- Gives a lip seal its running track on a reducer's crank, and guides a set of rollers sideways. Depths run back from the output face.
- Sits on a 60.01 mm journal, between a bearing's inner ring at depth 20 and the face of an eccentric at 30.
- The seal, 65 × 80 × 7 mm, fills depths 21.5 to 28.5 and is pushed on from the front.
- Behind depth 30 runs the rollers' cage, wider than the rollers. Its mean circle is 71 mm, with its centre 1.3 mm off the crank's axis.
- The bore round it is 80 mm and turns at another speed: 600 rpm between them.
- Grease must not creep along the journal.
- 400 a year.

The lip and the rollers' cage both rub on this piece, so it is 100Cr6, hardened through. It is turned from tube and ground in the bore, on the faces and on the track.

The bore is 60.000 mm, a 0.01 mm press that holds the sleeve and closes the way along the journal. The track is 65 mm. Its front end tapers down to 63.8 mm over 1.5 mm, so the lip rides up without being cut.

At the rear a flange guides the cage. The middle of the cage's face swings out to 35.5 + 1.3 = 36.8 mm from the axis, so the flange has a radius of 37 mm, still 3 mm clear of the bore around it. It is only 1 mm thick, which leaves 0.5 mm to the seal.

The model, in build123d:

```python
"""Seal sleeve. z runs to the rear from its front end, which lies at depth 20."""

from build123d import *

EDGE = 0.5
SMALL_EDGE = 0.3
LEAD_IN, LEAD_IN_L = 0.6, 1.5  # taper on which a seal's lip rides onto its shaft
CRANK_D = 60
CRANK_BEARING_W = 10
TRACK_D = 65
PLATE_T = 30
OPENING_DEPTH = 10
SEAL_FLANGE_T = 1
WASHER_D = 74
SEAL_SLEEVE_AT = OPENING_DEPTH + CRANK_BEARING_W


def contour(origin, *corners):
    """A turned contour as (radius, z), from corners (diameter, depth) or (diameter, depth, chamfer)."""
    plain = [Vector(corner[0] / 2, corner[1] - origin) for corner in corners]
    points = []
    for k, corner in enumerate(corners):
        if len(corner) == 2:
            points.append(plain[k])
        else:
            points += [plain[k] + (plain[n % len(plain)] - plain[k]).normalized() * corner[2] for n in (k - 1, k + 1)]
    return [(point.X, point.Y) for point in points]


SEAL_SLEEVE_SECTION = contour(
    SEAL_SLEEVE_AT,
    (TRACK_D - 2 * LEAD_IN, SEAL_SLEEVE_AT), (TRACK_D, SEAL_SLEEVE_AT + LEAD_IN_L), (TRACK_D, PLATE_T - SEAL_FLANGE_T, EDGE),
    (WASHER_D, PLATE_T - SEAL_FLANGE_T), (WASHER_D, PLATE_T), (CRANK_D, PLATE_T, EDGE), (CRANK_D, SEAL_SLEEVE_AT, SMALL_EDGE))


def half_section(points):
    with BuildSketch(Plane.XZ) as sketch:
        with BuildLine():
            Polyline(*points, close=True)
        make_face()
    return sketch.sketch


with BuildPart() as sleeve:
    revolve(half_section(SEAL_SLEEVE_SECTION), Axis.Z)

result = sleeve.part
```
